Out at the front of our drone, two 10 mm camera rails run side by side at 70 mm centres. They need tying together there, and the tie should also carry the satellite receiver. One per aircraft, 500 a year.

Datum is midway between the rails, y forward. Four hangers sit under the plate at (±35, ±45), each with a flat back 18 mm wide and 6 mm long. Each takes two 2.2 mm tapping screws from above, 6.5 mm either side of its rail, with heads 4.2 mm across. The receiver is a 46 mm disc of 27 g with a compass inside, stuck on top at (0, 25) with a 22 mm square of tape.

The 0.9 kg camera hangs on the rails, not on this plate, which only keeps them parallel. Keep magnetic and current-carrying things away from the compass. Outdoors, dry.

With only 27 g to carry and two rails to hold parallel, a thin flat plate is enough. Phenolic laminate, 1.5 mm thick, is neither magnetic nor conducting, so the compass can sit straight on it. The nearest steel screws are 35 mm from its middle and must be calibrated out.

The size follows from the hangers: 89 x 98 mm covers all four flat backs, which reach to 44 mm sideways and 48 mm fore and aft, with up to a millimetre over. The corners have 2 mm radii.

Eight 2.5 mm holes at x = ±28.5 and ±41.5, y = ±45 clear the tapping screws, so the screws pull the hangers up against the plate and do not thread into it. Sixteen radial slots, 2.5 mm wide, run out from a solid centre; the receiver's tape bridges some of them. Outline, slots and holes are all routed from sheet in one clamping, so the hole pattern sets the rails' 70 mm directly.

CAD program (build123d, mm):

```python
"""Rail plate."""

import math
from build123d import *

TAPPING_CLEAR = 2.5
RAIL_X = 35
HANGER_SCREWS = 13
HUB_HANGERS = (44, 110)  # the rails' other hangers, behind this plate and not on it; y from the aircraft's middle, as is TRAY_Y
TRAY_W, TRAY_L, TRAY_T, TRAY_Y, TRAY_HANGERS = 89, 98, 1.5, 253, 90
SIDES = (1, -1)


def polar(r, degrees):
    return r * math.cos(math.radians(degrees)), r * math.sin(math.radians(degrees))


HANGER_YS = (*HUB_HANGERS, TRAY_Y - TRAY_HANGERS / 2, TRAY_Y + TRAY_HANGERS / 2)
HANGER_HOLES = [(s * RAIL_X + t * HANGER_SCREWS / 2, y) for y in HANGER_YS for s in SIDES for t in SIDES]

rays = {0: (12, 36), 22.5: (16, 39), 45: (10, 50), 67.5: (16, 46), 90: (12, 42)}  # angle: from, to
with BuildPart() as plate:
    with BuildSketch():
        RectangleRounded(TRAY_W, TRAY_L, 2)
        for k in range(16):
            angle = 22.5 * k
            start, end = rays[min(angle % 180, 180 - angle % 180)]
            with Locations(polar((start + end) / 2, angle)):
                SlotOverall(end - start, 2.5, rotation=angle, mode=Mode.SUBTRACT)
    extrude(amount=TRAY_T)
    with Locations(*[(x, y - TRAY_Y) for x, y in HANGER_HOLES[8:]]):
        Hole(TAPPING_CLEAR / 2)

result = plate.part
```
